We need the plate that carries two battery sockets in the middle of a cargo drone. Datum: the plate's centre, x across, y along.

It lies on two side beams, whose level tops run from x = ±140 to ±180 mm, with M4 threads at x = ±149 and ±170, y = ±30. The sockets stand on it at y = ±42, each with a 118 x 26 mm base and M4 screws at x = ±52. Live posts of 16 mm pass down at x = ±25 and must not touch metal. Data cables, 3.5 mm thick, go down at x = ±4. Two copper bars hang 12.5 and 32.5 mm below the plate, so no hand gets under it, yet the sockets must unscrew from above.

The battery packs' faces are at y = ±62. A pack put in the wrong way round may come to rest on one of the sockets: 115 N. Outdoor use, some damp. 60 a year.

This is a flat plate with holes, so I laser-cut it from 2 mm 5052-H32 and anodise it. At 360 x 112 mm it covers both beam tops and stays 6 mm clear of each pack.

The misplaced pack is the only real load. Between beams 280 mm apart, 115 N gives 8 N m at the middle. Two cable holes leave 80 mm of width there, or 53 mm³, so the stress is 151 MPa with the ends taken as free. The sheet yields at about 190. The load lies off centre, but the screwed ends take up to half of that moment.

Eight 4.5 mm holes match the beams' threads. The posts get 20 mm holes, which leaves 2 mm of air all round, and the cables 16 mm ones. Nobody can hold a nut above the copper bars, so the four socket holes are 5.4 mm, reamed for self-clinching M4 nuts pressed in from below.

The model, in FreeCAD:

```python
"""Centre deck. x and y run from the plate's centre; its underside lies at z = 640."""

import FreeCAD as App
import Part
from FreeCAD import Vector

ARM_Z = 610
FRAME_H = 60
PLATE = 2
DECK_Z = ARM_Z + FRAME_H / 2
BEAM_OUT = 180
BEAM_ROWS = (149, 170)
CENTRE_Y = 56
CENTRE_SCREW_Y = 30
SOCKET_Y = 42
SOCKET_SCREW = 52
POST_X = 25
DATA_HOLE = 16
CLEAR = {3: 3.4, 4: 4.5, 5: 5.5, 6: 6.6, 8: 9}
CLINCH_HOLE = {3: 4.2, 4: 5.4, 5: 6.4}  # for self-clinching nuts
Z = Vector(0, 0, 1)
SIDES = (1, -1)


def holes(d, spots, along, depth):
    """Round holes from each spot along a direction."""
    return [Part.makeCylinder(d / 2, depth, Vector(*spot), along) for spot in spots]


def at_height(spots, z):
    return [(*spot[:2], z) for spot in spots]


def mirrored(spots):
    return [(sx * x, y) for x, y in spots for sx in SIDES]


def quartered(spots):
    return [(x, sy * y) for x, y in mirrored(spots) for sy in SIDES]


CENTRE_HOLES = quartered([(x, CENTRE_SCREW_Y) for x in BEAM_ROWS])
SOCKET_HOLES = quartered([(SOCKET_SCREW, SOCKET_Y)])


def make_centre_deck():
    deck = Part.makeBox(2 * BEAM_OUT, 2 * CENTRE_Y, PLATE, Vector(-BEAM_OUT, -CENTRE_Y, DECK_Z))
    corners = [e for e in deck.Edges if e.BoundBox.ZLength > PLATE / 2]
    deck = deck.makeFillet(4, corners)
    cutters = holes(CLEAR[4], at_height(CENTRE_HOLES, DECK_Z), Z, PLATE)
    cutters += holes(CLINCH_HOLE[4], at_height(SOCKET_HOLES, DECK_Z), Z, PLATE)
    cutters += holes(20, at_height(quartered([(POST_X, SOCKET_Y)]), DECK_Z), Z, PLATE)
    cutters += holes(DATA_HOLE, [(0, side * SOCKET_Y, DECK_Z) for side in SIDES], Z, PLATE)
    return deck.cut(cutters)


result = make_centre_deck()
Part.show(result)
```
